This is the upper body of a hand coffee grinder, held in the fist, which stores the beans and carries the milling unit. Measured up from its underside, a cup of 48.9 mm bore and 50 mm outside pushes on from below until its rim stands at 12 mm, and a lid of 55.9 mm bore and 57 mm outside pushes on from above until its edge stands at 62 mm, with 10 mm of room inside it; each must hold by itself and pull off by hand with no more than 20 N. The milling unit drops in from above and is held by four 2.9 mm screws from below on a 40 mm circle, which pass on 4 N·m in a jam; its ring burr has four lugs in line with the screws, reaching out to 34 mm across, that must not drop, while a 27.5 mm cone, the grounds and washing water must pass down through the middle, in each of 40,000 grinders a year.

The hopper has to be light, washable and stiff enough to grip, so I draw it from 0.4 mm stainless 304 in three draws. The wall opens toward the mouth, as a drawn shell should; the neck for the lid is rolled in afterwards.

Spigot and neck are 48.6 and 55.6 mm across, which leaves 0.15 mm a side in cup and lid. Three pips on each stand 0.3 mm proud, so they spring the mating rim by 0.15 mm and hold it by friction. The spigot is 12 mm long, to keep the cup from being tilted off.

The floor is pierced to 43.5 mm but for four tongues 8 mm wide. Each takes a screw and reaches in to 15.5 mm from the axis. That covers the outer 1.5 mm of a lug and leaves a 31 mm passage for the cone. The hammered pattern on the flare is rolled in last, and the mating bands stay plain.

CAD program (CadQuery, mm):

```python
"""Hopper."""

import math
import cadquery as cq

sheet = 0.4
ridge, dimple = 0.15, 0.25  # the hammering raises ridges over the sheet and sinks dimples under them
wall = sheet + ridge
hopper_hollow = 21
dimples_round = 34
row_pitch = 4
cup_r = 25
lid_r = 28.5
flank_h, flank_turn = 50, 0.7  # the flare turns from hollow to full at this share of its height
spigot_h, neck_h, shell_gap, lid_shoulder = 12, 8, 0.15, 0.3  # the spigot is so long that the cup can't be tilted off it
spigot_r, neck_r = cup_r - wall - shell_gap, lid_r - wall - shell_gap
floor_corner, floor_hole, tongue_r, tongue_w = 1.4, 43.5, 15.5, 8  # the floor is open but for a tongue at each screw, so the milling unit drains
pips, pip_r, pip_grip, pip_z = 3, 6, 0.15, 4  # embossed in spigot and neck, they spring the rims of cup and lid out of round
screws = 4
screw_circle = 20
screw_hole = 3.1
screw_angle = 180 / screws  # screws, tongues and lugs lie midway between the X and Y axes
screw_places = cq.Workplane().polarArray(screw_circle, screw_angle, 360, screws)
MITRE = math.tan(math.radians(45 / 2))  # of a sheet's inner corner at a step


def turn(angle):
    return cq.Location(cq.Vector(0, 0, 0), cq.Vector(0, 0, 1), angle)


def hammered(section, rows, count, hollow):
    """A shell of this half section, with a ring of dimples at each row (radius, height, lean); every other ring is staggered."""
    step, across = 360 / count, 1 / (1 / hollow - 1 / rows[0][0])  # as deep across as along, so dimples meet in hexagons
    torus = cq.Solid.makeTorus(across - hollow, hollow, cq.Vector(across - dimple, 0, 0))
    punch = cq.Workplane(obj=torus).intersect(cq.Workplane().box(1, 7, 7)).val()
    punches = [
        punch.moved(
            turn((k + n % 2 / 2 - 0.25) * step)
            * cq.Location(cq.Vector(r, 0, z))
            * cq.Location(cq.Vector(0, 0, 0), cq.Vector(0, 1, 0), tilt)
        )
        for n, (r, z, tilt) in enumerate(rows)
        for k in (0, 1)
    ]
    stave = cq.Workplane("XZ").placeSketch(section).revolve(step, (0, 0, 0), (0, 1, 0)).val()
    stave = stave.cut(*punches).clean()
    skin = [f for f in stave.Faces() if f.geomType() != "PLANE" or abs(f.normalAt().z) > 0.5]
    return cq.Solid.makeSolid(cq.Shell.makeShell([f.moved(turn(k * step)) for k in range(count) for f in skin]))


def flank(inset):
    """The hopper's flare, from the cup's shoulder to the lid's."""
    mitre = MITRE * max(inset - ridge, 0)
    low = cq.Vector(cup_r - inset, spigot_h + wall + mitre)
    high = cq.Vector(lid_r - inset, spigot_h + flank_h - lid_shoulder - mitre)
    middle = low + (high - low) * flank_turn
    hollow = cq.Edge.makeTangentArc(low, cq.Vector(0, 1), middle)
    full = cq.Edge.makeTangentArc(middle, hollow.tangentAt(1), high)
    return cq.Wire.assembleEdges([hollow, full])


def hopper_form(inset):
    """Half section of the hopper's room, so far inside the ridges."""
    t, flare, shoulder = max(inset - ridge, 0), flank(inset), spigot_h + flank_h
    low, high = flare.positionAt(0), flare.positionAt(1)
    rest = (
        cq.Workplane()
        .moveTo(high.x, high.y)
        .lineTo(neck_r - t, shoulder + shell_gap * lid_shoulder / wall - MITRE * t)
        .lineTo(neck_r - t, shoulder + neck_h)
        .lineTo(0, shoulder + neck_h)
        .lineTo(0, t)
        .lineTo(spigot_r - floor_corner, t)
        .tangentArcPoint((spigot_r - t, floor_corner), relative=False)
        .lineTo(spigot_r - t, spigot_h - shell_gap + MITRE * t)
        .lineTo(low.x, low.y)
        .wire()
        .val()
    )
    return cq.Wire.assembleEdges(flare.Edges() + rest.Edges())


def pip(inset):
    """The dome of a pip, so far under the outside of spigot or neck."""
    room = (
        cq.Workplane()
        .box(pip_r, 2 * pip_r, 2 * pip_r, centered=(False, True, True))
        .translate((-inset - 0.8 * sheet, 0, 0))
    )
    return (
        cq.Workplane()
        .sphere(pip_r - inset)
        .rotate((0, 0, 0), (0, 0, 1), 180)
        .translate((shell_gap + pip_grip - pip_r, 0, 0))
        .intersect(room)
        .val()
    )


def floor_opening():
    tongues = (
        screw_places.rect(2 * (screw_circle - tongue_r), tongue_w)
        .extrude(sheet)
        .edges("|Z")
        .fillet(2)
    )
    return (
        cq.Workplane()
        .circle(floor_hole / 2)
        .extrude(sheet)
        .rotate((0, 0, 0), (0, 0, 1), screw_angle)
        .cut(tongues)
        .edges("|Z")
        .filter(lambda e: e.Center().Length > screw_circle)
        .fillet(1)
    )


flare = flank(0)
count = round(flare.Length() / row_pitch)
spots = [(n + 0.5) / count for n in range(count)]
rows = [
    (flare.positionAt(u).x, flare.positionAt(u).y, math.degrees(math.atan2(flare.tangentAt(u).x, flare.tangentAt(u).y)))
    for u in spots
]
outside, inside, opening = pip(0), pip(sheet), floor_opening()
section = cq.Sketch().face(hopper_form(0)).face(hopper_form(wall), mode="s")
shell = hammered(section, rows, dimples_round, hopper_hollow)

hopper = cq.Workplane(obj=shell.clean())
for r, z in (spigot_r, pip_z), (neck_r, spigot_h + flank_h + pip_z):
    places = [turn((k + 0.5) * 360 / pips) * cq.Location(cq.Vector(r, 0, z)) for k in range(pips)]
    hopper = hopper.union(cq.Compound.makeCompound([outside.moved(p) for p in places]))
    hopper = hopper.cut(cq.Compound.makeCompound([inside.moved(p) for p in places]))
hopper = hopper.cut(opening).cut(screw_places.circle(screw_hole / 2).extrude(sheet))

result = hopper
```
